Four of these carry a steam vessel above the floor of its cabinet. Take the cabinet floor's upper face as height 0 and the vessel's outer wall as radius 0, counting outward.
- The vessel is a 304 cylinder, 346 mm outside and 3 mm thick. Its wall is straight from height 294 upward.
- The floor is 3 mm sheet with a 9 mm hole for an M8 bolt at radius 32. The nut goes on from above.
- A 12 mm felt jacket starts at height 373 and should rest on the leg.
- Worst load: 600 N downward, if only two legs bear the filled machine.
- Warm and damp, with occasional spills.
- 6,000 a year.

A flat bar with one bend does the whole job: the upright lies along the vessel and the foot takes the bolt. I use 304, because it is welded to a 304 wall and gets wet.

The size follows from the foot. If the floor pushes up only at the bolt, 600 N acts 29 mm from the middle of the upright, which is 17,400 N mm. A bar of 40 x 6 has a section modulus of 240 mm³ and sees 73 MPa. At 3 mm thick it would see about 300 MPa and yield.

The upright ends at 373 mm, so 79 mm of it lies against the straight wall for welding, and its end carries the felt. The bend is 12 mm inside and finishes 18 mm from the wall, so the M8 nut at 32 mm sits on flat metal. The foot runs on to 44 mm, and its 9 mm hole is drilled after bending.

The model, in CadQuery:

```python
"""Leg."""

import cadquery as cq

BASE_Z = 102
LEG_W, LEG_T, LEG_BEND, LEG_Z, FOOT, FOOT_HOLE = 40, 6, 12, 475, 44, 32

height = LEG_Z - BASE_Z

leg = (
    cq.Workplane("XZ")
    .polyline([(0, 0), (FOOT, 0), (FOOT, LEG_T), (LEG_T, LEG_T), (LEG_T, height), (0, height)])
    .close()
    .extrude(LEG_W / 2, both=True)
)

# the bend, inside and outside
leg = leg.edges("|Y").edges(cq.selectors.NearestToPointSelector((LEG_T, 0, LEG_T))).fillet(LEG_BEND)
leg = leg.edges("|Y and <X and <Z").fillet(LEG_BEND + LEG_T)

foot_hole = cq.Workplane("XY").center(FOOT_HOLE, 0).circle(9 / 2).extrude(LEG_T)

result = leg.cut(foot_hole)
```
